- Holds a rotary encoder and an idler pulley, over which a cord lifts test weights at the end of a bench rig.
- Datum: the encoder's axis; "out" means away from the rig.
- Foot: bolts to the side of a 20 mm slotted profile whose centre line runs 75.3 mm below the datum, with M4 T-nuts.
- Encoder: 50 mm body, 25 mm pilot 5 mm long, three M4 threads on a 38 mm circle. Its shaft passes through to the cord's side.
- Idler: M5 axle, 154.7 mm up and 57 mm out.
- The cord runs 10 mm from the mounting face, at 27.5 N.
- Weights 75 mm across hang 77 mm out, cross the mounting face's plane, and rise to 98 mm above the datum.
- One piece a year, made without welding; splashes of water.

All three interfaces lie on one plane, so a flat plate does the job: aluminium 5052-H32, 4.76 mm thick, laser-cut and drilled, with no bends or welds.

The upright is 54 mm wide, just more than the encoder's body. Its outer edge, 27 mm from the datum, stays about 14 mm clear of the weights. The plate leans out at 45° to the idler only from about 105 mm up, above the highest point the weights reach.

The cord pulls the idler down with at most 2 × 27.5 = 55 N, 12.4 mm from the plate's middle. That is 0.68 N·m. At the encoder's bore about 28 mm of width remains, so this bending gives about 6 MPa.

The foot has two 4.5 mm holes 36 mm apart along the profile's slot. The pilot hole is 25.5 mm, which leaves play for a laser-cut edge. Outline corners have a 5 mm radius.

The model, in CadQuery:

```python
"""Jib. The origin is on the encoder's axis; X points up, and Y away from the frame."""

import math

import cadquery as cq

CLEARANCE = {3: 3.4, 4: 4.5, 5: 5.5}
PLAY = 0.5  # across laser-cut and printed holes
PROFILE = 20
HALF = PROFILE / 2
PLATE_T = 4.76
RAIL_Z = PROFILE + PLATE_T
BLOCK_H = 30
BLOCK_TOP = RAIL_Z + BLOCK_H
LOAD_EYE = (-12, 10.5)
IDLER_Z = 240
IDLER_REACH = 57
PULLEY_D = 40
PULLEY_Z = BLOCK_TOP + LOAD_EYE[1] + PULLEY_D / 2
IDLER_HOLE = (IDLER_Z - PULLEY_Z, IDLER_REACH)
ENCODER_PILOT = 25
ENCODER_PCD = 38
ENCODER_SCREWS = [
    (ENCODER_PCD / 2 * math.cos(math.radians(a)), ENCODER_PCD / 2 * math.sin(math.radians(a)))
    for a in (60, 180, 300)
]
JIB_W, JIB_EDGE, JIB_R = 54, 9, 5
JIB_HOLES = [(HALF - PULLEY_Z, s * (JIB_W / 2 - JIB_EDGE)) for s in (-1, 1)]

foot, side, head, nose = JIB_HOLES[0][0] - JIB_EDGE, JIB_W / 2, IDLER_HOLE[0] + JIB_EDGE, IDLER_REACH + JIB_EDGE
knee = head - 2 * JIB_EDGE - (nose - side)
outline = [
    (foot, -side),
    (head - JIB_W, -side),
    (head, side),
    (head, nose),
    (head - 2 * JIB_EDGE, nose),
    (knee, side),
    (foot, side),
]

result = (
    cq.Workplane("XY")
    .polyline(outline)
    .close()
    .extrude(PLATE_T)
    .edges("|Z")
    .fillet(JIB_R)
    .faces(">Z")
    .workplane(origin=(0, 0, 0))
    .hole(ENCODER_PILOT + PLAY)
    .pushPoints(ENCODER_SCREWS + JIB_HOLES)
    .hole(CLEARANCE[4])
    .pushPoints([IDLER_HOLE])
    .hole(CLEARANCE[5])
)
```
